- Fixed housing behind each wheel of a ball-shaped pet robot. It carries the wheel's bearings and a light board, and must keep hair out.
- Datum in mm: the ball's centre, 46 above the floor; h outward along the wheel's axis, which points 23° down. Across the axis, a is level and b is up.
- Two bearings 6 x 13 x 5, side by side from h 37.4.
- Gearbox: 12 x 10, front face at h 36.4.
- Chassis screws: 2 mm, level, through a ±12, h 37.9.
- Body opening: edge at h 37.7, radius 31.3 to 34.3 where the body is round. Up and to the robot's rear, a flatter patch brings it in to 25.8 to 28.9. Below, the flat belly ends it at b -26.4 to -28.5, and the belly's ramp, toward the rear, at 27.8 to 29.9 from the axis.
- Light board: flat ring, radius 9 to 22.5, back at h 38.7, screws at b ±13, wires at b 20.
- Turning hub: skirt inside radius about 27 at h 41.4, ending at h 39.2; its underside is at h 42.3, but a cup in its middle, inside radius 8.6, stands over the bearings with its underside at h 47.7.
- Wheel load 2 N, with 28 mN m of tilt; falls of 0.5 m.
- 100,000 a year.

The tilt of 28 mN m comes out as about 6 N on each bearing, since their centres are 5 apart. One deep seat keeps them in line. Dark ABS, injection moulded, is strong enough and hides behind the wheel.

The seat has 0.02 play and six small ribs that the bearings crush by 0.1, so they press in firmly without a tight bore tolerance. A socket 2.4 deep behind it fits the gearbox and lines it up with the bearings.

A round lip rises to h 41.4 inside the hub's skirt. The two overlap by 2.2, so hair has to turn twice to reach the bearings.

The disc has radius 33 and laps over the opening's inner edge. Its bottom is cut off 29.5 below the axis; uncut, it would clear the floor by only 0.5, and now it clears by 3.7. The screw seats are slanted by 23°, square to the screws, and moulded without slides.

The part in CadQuery (millimetres):

```python
"""Wheel well."""

import math
import cadquery as cq

CAMBER = 23
WHEEL_CUT = 37.7
DRAFT = 0.6
PILOT_D = 1.6
CLEAR_D = 2.3
BOSS_D = 4.4
RAMP_ANGLE = 17
SEAT_T = 2.2  # thickness of the slanted screw seats
WELL_R, WELL_FRONT, WELL_LOW, WELL_CHORD = 33, 38.7, -29.5, 30.9
WELL_BACK, WELL_SCREW, MOTOR_FACE = 37.1, 12, 36.4
BEARING_OD = 13
BEARING_W = 5
BEARING_H = 37.4
BEARINGS = 2
CRUSH = 0.1
CRUSH_R = 0.5
CRUSH_RIBS = 6
SEAT_PLAY = 0.02
MOTOR_W = 12
MOTOR_T = 10
LIGHT_SCREW = 13
LIGHT_LEAD = 20


def sin(angle):
    return math.sin(math.radians(angle))


def cos(angle):
    return math.cos(math.radians(angle))


def tan(angle):
    return math.tan(math.radians(angle))


SIDES = (1, -1)
WELL_MID = (WELL_BACK + WELL_FRONT) / 2
WELL_SEATS = [cq.Plane(origin=(s * WELL_SCREW, 0, WELL_MID), xDir=(1, 0, 0), normal=(0, sin(CAMBER), cos(CAMBER))) for s in SIDES]


def turned(points):
    """A (radius, height) outline revolved about z."""
    return cq.Workplane("XZ").polyline(points).close().revolve(360, (0, 0, 0), (0, 1, 0))


def boss(d, length):
    """A drafted boss that is d across at its tip and grows toward +z."""
    return cq.Solid.makeCone(d / 2, d / 2 + length * tan(DRAFT), length)


def pilot(depth):
    """The cored, drafted hole of a thread-forming screw, with its lead-in."""
    mouth = PILOT_D / 2 + 0.03
    core = turned([(0, 0), (mouth, 0), (mouth - depth * tan(DRAFT), -depth), (0, -depth)])
    lead_in = turned([(0, 0), (mouth + 0.3, 0), (mouth - 0.1, -0.4), (0, -0.4)])
    return core.union(lead_in).val()


def seat_slab(seat, radius):
    """A pad that is drawn along z and has its faces square to a slanted screw."""
    pad = cq.Workplane("XY", origin=seat.origin).circle(radius).extrude(6, both=True)
    return pad.intersect(cq.Workplane(seat).box(20, 20, SEAT_T))


def crush_rib(length):
    """A round rib along z, with a lead-in at z = 0. It grips, so it has no draft."""
    return turned([(0, 0), (CRUSH_R - 2 * CRUSH, 0), (CRUSH_R, -0.6), (CRUSH_R, -length), (0, -length)]).val()


SHOULDER_H = BEARING_H + BEARINGS * BEARING_W

seat_r, boss_top, socket_h = BEARING_OD / 2 + SEAT_PLAY, SHOULDER_H - 0.2, 2.4

# only its rim shows; the lip keeps hair off the bearing
well = turned([(5.3, MOTOR_FACE), (8.4, MOTOR_FACE), (9, WELL_BACK), (23.4, WELL_BACK), (24, WHEEL_CUT), (WELL_R, WHEEL_CUT), (WELL_R, WELL_FRONT),
               (24.5, WELL_FRONT), (24.4, 41.4), (23.3, 41.4), (23.2, WELL_FRONT), (8.2, WELL_FRONT), (8.1, boss_top), (seat_r + 0.4, boss_top),
               (seat_r + 0.09, boss_top - 0.4), (seat_r, BEARING_H), (5.3, BEARING_H)])
well = well.union(
    cq.Workplane("XY", origin=(0, 0, boss_top - 0.4))
    .polarArray(BEARING_OD / 2 + CRUSH_R - CRUSH, 0, 360, CRUSH_RIBS)
    .eachpoint(crush_rib(boss_top - BEARING_H - 0.2), True)
)

well = well.cut(cq.Workplane("XZ").workplane(offset=-WELL_LOW).rect(200, 200).extrude(50))
for s in SIDES:  # follows the belly's ramp on either side of the robot
    ramp = cq.Plane(origin=(0, 0, 0), xDir=(0, 0, 1), normal=(s * sin(RAMP_ANGLE), -cos(RAMP_ANGLE) * cos(CAMBER), 0))
    well = well.cut(cq.Workplane(ramp).workplane(offset=WELL_CHORD).rect(200, 200).extrude(50))

# socket for the N20 gearbox
socket = (
    cq.Workplane("XY", origin=(0, 0, MOTOR_FACE))
    .rect(MOTOR_W + 2.5, MOTOR_T + 2.9)
    .extrude(-socket_h)
    .edges("|Z")
    .fillet(2.6)
    .cut(cq.Workplane("XY", origin=(0, 0, MOTOR_FACE)).rect(MOTOR_W + 0.1, MOTOR_T + 0.1).extrude(-socket_h))
)
socket_low = MOTOR_FACE - socket_h
socket = socket.edges(
    cq.selectors.BoxSelector(
        (-MOTOR_W / 2 - 0.1, -MOTOR_T / 2 - 0.1, socket_low - 0.1),
        (MOTOR_W / 2 + 0.1, MOTOR_T / 2 + 0.1, socket_low + 0.1),
    )
).chamfer(0.3)
well = well.union(socket)

for seat in WELL_SEATS:
    middle = cq.Workplane("XY", origin=seat.origin)
    well = (
        well.cut(middle.circle(2.9).extrude(4, both=True))
        .union(seat_slab(seat, 3.7))
        .cut(middle.slot2D(3.4, CLEAR_D, 90).extrude(4, both=True))
    )

light_screws = [(0, s * LIGHT_SCREW) for s in SIDES]
well = (
    well.union(cq.Workplane("XY", origin=(0, 0, WELL_BACK - 3)).pushPoints(light_screws).eachpoint(boss(BOSS_D, 3.3), True))
    .cut(cq.Workplane("XY", origin=(0, 0, WELL_FRONT)).pushPoints(light_screws).eachpoint(pilot(6), True))
    .cut(cq.Workplane("XY", origin=(0, LIGHT_LEAD, WELL_FRONT)).circle(2.7).extrude(10, both=True))
)

result = well
```
